Could you draw the avionics shelf for the nose of our drone? It rests on two cross frames, each 6.35 mm thick, and carries four boxes that together weigh just under 1 kg.

Datum is the aft face of the rear frame, on the centreline. The front frame's aft face is 187 mm ahead. The boxes (length fore and aft x width) sit here: navigation unit, 56 x 50, at 54 mm; two radios, 110 x 60, at 98 mm and 100 mm to each side; air data unit, 46 x 60, at 146 mm. Each is held by two M3 screws on its own fore-and-aft centreline, 34, 61 and 29 mm from its middle, in that order. The screws go in from above and reach 3 mm below the boxes' feet. Structure starts 155 mm to each side. Five a year.

With under 1 kg on a span of less than 190 mm, strength hardly matters. What sets the plate is the thread: the screws reach 3 mm into it, so 3.04 mm sheet uses them fully and needs no loose nuts under the shelf. 6061-T6 holds an M3 thread well enough for boxes this light.

It is cut flat by laser and tapped. At 196 mm long it covers both frames, which gives a glue line across each. At 280 mm wide it reaches 10 mm past the radios and leaves 15 mm to the structure on each side.

Under every box is a window, 6 mm shorter and 10 mm narrower than the box, so the box still rests on a rim all round. That removes metal which would carry nothing. Two 30 mm holes lighten the strips between the middle boxes and the radios.

The model, in build123d:

```python
"""Shelf. Carries the radios and the sensors. x runs forward, with the rear frame's aft face at x = 548; y = 0 is the centreline, and the underside lies at z = 0."""

from build123d import *

THIN = 3.04
SHELF = (548, 744, 140)
BOXES = {"Navigation unit": ((602, 0), (56, 50, 30)), "Main radio": ((646, -100), (110, 60, 26)), "Backup radio": ((646, 100), (110, 60, 26)), "Air data unit": ((694, 0), (46, 60, 24))}  # place, size
EAR = 12


def rectangle(left, right, low, high, mode=Mode.ADD, corner=0.0):
    with Locations(((left + right) / 2, (low + high) / 2)):
        RectangleRounded(abs(right - left), high - low, corner, mode=mode) if corner else Rectangle(abs(right - left), high - low, mode=mode)


def circles(centres, diameter, mode=Mode.SUBTRACT):
    with Locations(*centres):
        Circle(diameter / 2, mode=mode)


def box_screws(name):
    (x, y), (length, _, _) = BOXES[name]
    return [(x + side * (length + EAR) / 2, y) for side in (1, -1)]


aft, fore, half = SHELF
with BuildPart() as shelf:
    with BuildSketch():
        rectangle(aft, fore, -half, half, corner=6)
        circles([point for name in BOXES for point in box_screws(name)], 3)
        circles([((aft + fore) / 2 + 3, side * 50) for side in (1, -1)], 30)
        for (x, y), (length, width, _) in BOXES.values():
            rectangle(x - length / 2 + 3, x + length / 2 - 3, y - width / 2 + 5, y + width / 2 - 5, Mode.SUBTRACT, 6)
    extrude(amount=THIN)

result = shelf.part
```
